The gas inlet of our valve is a straight-thread port, and the tube connector that customers use has a male pipe thread. Please design the piece that joins them.

On the valve side: SAE J1926-1 size 4 port, 7/16-20, mouth 12.4 mm, full thread to 11.5 mm below the port's face, O-ring 8.92 × 1.83 mm. The face belongs to a round stem 18.8 mm in diameter. Tightening torque is 18 N m.

On the line side: 1/4-18 NPT male thread, taped, which enters about 9.2 mm when pulled up. The connector's bore is 4.8 mm, and the passage shouldn't be narrower than that.

Inside there is dry gas at up to 3.45 bar. The piece must be held by a spanner while the connector is tightened. We build 300 a year.

Turning from 316 hexagon bar gives the spanner flats without milling. The hexagon is 19.05 mm, a stock 3/4 in size, and is kept for 8.8 mm at the pipe-thread end, where the spanner reacts the connector's torque. The rest is turned to 18.8 mm to match the stem.

The tapered thread is 11.5 mm deep, 2.3 mm more than the connector enters, so it tightens on the taper and not on the bottom. At the mouth, 13.62 mm, the wall to the flats is 2.7 mm against the wedging of the taper.

The stud is 9.1 mm long and stops short of the port's 11.5 mm of full thread, so the shoulder seats first. Behind its thread a 9.25 mm neck, 2.2 mm long, holds the O-ring slightly stretched and gives the threading tool its run-out. A 4.8 mm bore runs through.

The part in build123d (millimetres):

```python
"""Inlet adapter."""

from math import cos, radians, tan
from build123d import *

BORE = 4.8
THREAD_EDGE = 0.85
HEX_BEVEL = 30
STEM_D = 18.8
SEAM_EDGE = 0.15
PORT_THREAD = 11.11
STUD_L, STUD_NECK_D, STUD_NECK_L = 9.1, 9.25, 2.2
ADAPTER_L = 18.8
ADAPTER_AF = 19.05
ADAPTER_HEX_L = 8.8
NPT_TAPER = 1 / 16
NPT_MOUTH, NPT_DEPTH, NPT_DRILL, NPT_DRILL_DEPTH = 13.62, 11.5, 10.8, 14
NPT_END_D = round(NPT_MOUTH - NPT_DEPTH * NPT_TAPER, 2)
UP = (Align.CENTER, Align.CENTER, Align.MIN)


def turned(*outline):
    """A solid of revolution about z, from its corners as (diameter, z)."""
    with BuildPart() as solid:
        with BuildSketch(Plane.XZ):
            with BuildLine():
                Polyline([(d / 2, z) for d, z in outline], close=True)
            make_face()
        revolve(axis=Axis.Z)
    return solid.part


def rod(d, start, end, low=0, high=0):
    """A round length on the z axis, chamfered at its low and high end."""
    with BuildPart() as solid:
        with Locations((0, 0, start)):
            Cylinder(d / 2, end - start, align=UP)
        for index, size in ((0, low), (-1, high)):
            if size:
                chamfer(solid.faces().sort_by(Axis.Z)[index].edges(), size)
    return solid.part


def hex_bevel(af):
    """The cone that takes off a hexagon's corners, as (diameter, depth)."""
    small, large = af - 0.1, af / cos(radians(30)) + 0.1
    return [(small, 0), (large, (large - small) / 2 * tan(radians(HEX_BEVEL)))]


def hexagon(af, start, end):
    """A spanner hexagon with bevelled corners."""
    (small, _), (large, bevel) = hex_bevel(af)
    with BuildPart() as solid:
        add(turned((0, start), (small, start), (large, start + bevel), (large, end - bevel), (small, end), (0, end)))
        with BuildSketch(Plane.XY.offset(start)):
            RegularPolygon(af / 2, 6, major_radius=False)
        extrude(amount=end - start, mode=Mode.INTERSECT)
    return solid.part


def drilled(d, depth):
    """A blind hole from z = 0 upward, with a 140 degree point."""
    return turned((0, 0), (d, 0), (d, depth), (0, depth + d / 2 / tan(radians(70))))


def stud():
    """The stud for a port, below its shoulder on z = 0."""
    with BuildPart() as end:
        add(rod(STUD_NECK_D, -STUD_NECK_L, 0))
        add(rod(PORT_THREAD, -STUD_L, -STUD_NECK_L, THREAD_EDGE, THREAD_EDGE))
    return end.part


with BuildPart() as adapter:
    add(rod(STEM_D, 0, ADAPTER_L - ADAPTER_HEX_L, SEAM_EDGE))
    add(hexagon(ADAPTER_AF, ADAPTER_L - ADAPTER_HEX_L, ADAPTER_L))
    add(stud())
    with Locations(Location((0, 0, ADAPTER_L), (180, 0, 0))):
        add(drilled(NPT_DRILL, NPT_DRILL_DEPTH), mode=Mode.SUBTRACT)
    with Locations((0, 0, ADAPTER_L)):
        CounterSinkHole(NPT_END_D / 2, NPT_MOUTH / 2, NPT_DEPTH, 90)
    Hole(BORE / 2)

result = adapter.part
```
